A belt with round teeth, 2 mm pitch and 3 mm width, joins a gearmotor to a leadscrew one to one at 150 rpm and about 9 N mm. Each shaft is 2 mm across with a flat 0.75 mm from its axis, and needs a ten-tooth wheel; the two identical wheels face opposite ways and between them must keep the belt from wandering. Starting at the edge of the belt's track there is 3.2 mm of room for fastening to the shaft, and a key must pass the motor's wheel to screws 5 mm from its axis. The yearly need is 1,200.

Ten teeth at 2 mm pitch give a 6.37 mm pitch circle, so the belt pulls with only 9 / 3.18 = 2.8 N. Aluminium is ample. I turn and ream the blank in one chucking, so bore and rim run true, then mill the tooth spaces.

The hub doubles as the flange. At 7.8 mm it stands about 1 mm above the 5.87 mm rim, with a 0.2 mm cone to lead the belt in. Two wheels facing opposite ways hold the belt between their hubs, and the open end gives the tooth cutter its way out.

- **Toothed length:** 3.4 mm, giving the belt 0.2 mm of play on each side.
- **Hub length:** 2.8 mm, inside the 3.2 mm of room. It takes an M1.6 set screw onto the flat.
- **Hub radius:** 3.9 mm, which lets the key past to the motor's screws.

The model, in FreeCAD:

```python
"""Pulley. The hub is the flange: the two pulleys face opposite ways and keep the belt between them."""

import math
import FreeCAD as App
import Part
from FreeCAD import Vector

SHAFT_D = 2
BELT_PITCH = 2
BELT_W = 3
BELT_PLAY = 0.2
TEETH, GROOVE_W, GROOVE_H, HUB_D, HUB_L, LEAD_IN = 10, 1.2, 0.75, 7.8, 2.8, 0.2  # a key passes hub and belt to the motor's screws
TEETH_L, SET_AT = BELT_W + 2 * BELT_PLAY, -(HUB_L + LEAD_IN) / 2
PULLEY_D = TEETH * BELT_PITCH / math.pi - 0.5

r = GROOVE_W / 2
x_in = PULLEY_D / 2 - GROOVE_H
x_out = PULLEY_D / 2 + GROOVE_H
groove = Part.Face(Part.Wire([
    Part.Arc(Vector(x_in + r, r, 0), Vector(x_in, 0, 0), Vector(x_in + r, -r, 0)).toShape(),
    Part.makeLine(Vector(x_in + r, -r, 0), Vector(x_out, -r, 0)),
    Part.makeLine(Vector(x_out, -r, 0), Vector(x_out, r, 0)),
    Part.makeLine(Vector(x_out, r, 0), Vector(x_in + r, r, 0)),
])).extrude(Vector(0, 0, TEETH_L))

pulley = Part.makeCylinder(PULLEY_D / 2, TEETH_L)
for i in range(TEETH):
    pulley = pulley.cut(groove.rotated(Vector(0, 0, 0), Vector(0, 0, 1), i * 360 / TEETH))

lead_in = Part.makeCone(HUB_D / 2, PULLEY_D / 2, LEAD_IN, Vector(0, 0, -LEAD_IN))
hub = Part.makeCylinder(HUB_D / 2, HUB_L - LEAD_IN, Vector(0, 0, -HUB_L))
pulley = pulley.multiFuse([lead_in, hub]).removeSplitter()

pulley = pulley.cut(Part.makeCylinder(SHAFT_D / 2, HUB_L + TEETH_L, Vector(0, 0, -HUB_L)))
pulley = pulley.cut(Part.makeCylinder(0.8, HUB_D, Vector(0, 0, SET_AT), Vector(1, 0, 0)))

result = pulley.removeSplitter()
Part.show(result)
```
